A carbon arm of a multirotor is held at its root by two countersunk M4 x 12 screws, one from each side. Carbon tube crushes when it is clamped across, so we need a piece inside the arm that takes the clamping instead.

The tube is 20 mm outside. An 8 mm hole crosses it and the aluminium sleeve bonded inside it. On each side lies a 2 mm plate, then a hub lug; the lugs' inner faces are 24.3 mm apart. The screw heads sit flush in the lugs' outer faces, which are 31 mm apart. Rotor thrust puts about 410 N across the piece, shared by both screws. The arm may be taken off several times in its life. Yearly need: 300.

The screws should pull plates and lugs against metal, so the bush must stand proud of the tube. I make it 20.2 mm long, 0.1 mm beyond the carbon at each side. With both plates this fills 24.2 of the 24.3 mm between the lugs, and they close with hardly any bending.

The outside is 7.95 mm, which leaves a thin film of adhesive in the 8 mm hole. Both ends have a 0.4 mm chamfer so that it enters without scraping the glue off. One M4 thread runs right through. Each screw reaches 6.6 mm into it, and the two tips stay 7 mm apart.

I choose 7075 because the thread is used again at every arm change and the wall around it is only 2 mm. Steel would weigh nearly three times as much. It is turned, drilled and tapped on the bar's end, then faced to length, since the length is what matters.

The model, in build123d:

```python
"""Cross bush."""

from build123d import *

TUBE_D = 20
CROSS_D, CROSS_L = 8, TUBE_D + 0.2  # tapped bush through tube and sleeve: the arm screws clamp on it, not on the carbon
LEAD_IN = 0.4
BOND = 0.1


def outline(corners):
    """A face through corners (x, y) and rounded corners (x, y, radius)."""
    face = Face(Wire.make_polygon([c[:2] for c in corners]))
    for x, y, radius in (c for c in corners if len(c) > 2):
        face = face.fillet_2d(radius, [face.vertices().sort_by_distance((x, y, 0))[0]])
    return face if face.normal_at().Z > 0 else -face


CROSS_R = (CROSS_D - BOND / 2) / 2
CROSS_BUSH = [(2, CROSS_L), (CROSS_R - LEAD_IN, CROSS_L), (CROSS_R, CROSS_L - LEAD_IN), (CROSS_R, LEAD_IN), (CROSS_R - LEAD_IN, 0), (2, 0)]  # M4 through
profile = CROSS_BUSH

with BuildPart() as body:
    with BuildSketch(Plane.XZ):
        add(outline(profile))
    revolve(axis=Axis.Z)

result = body.part
```
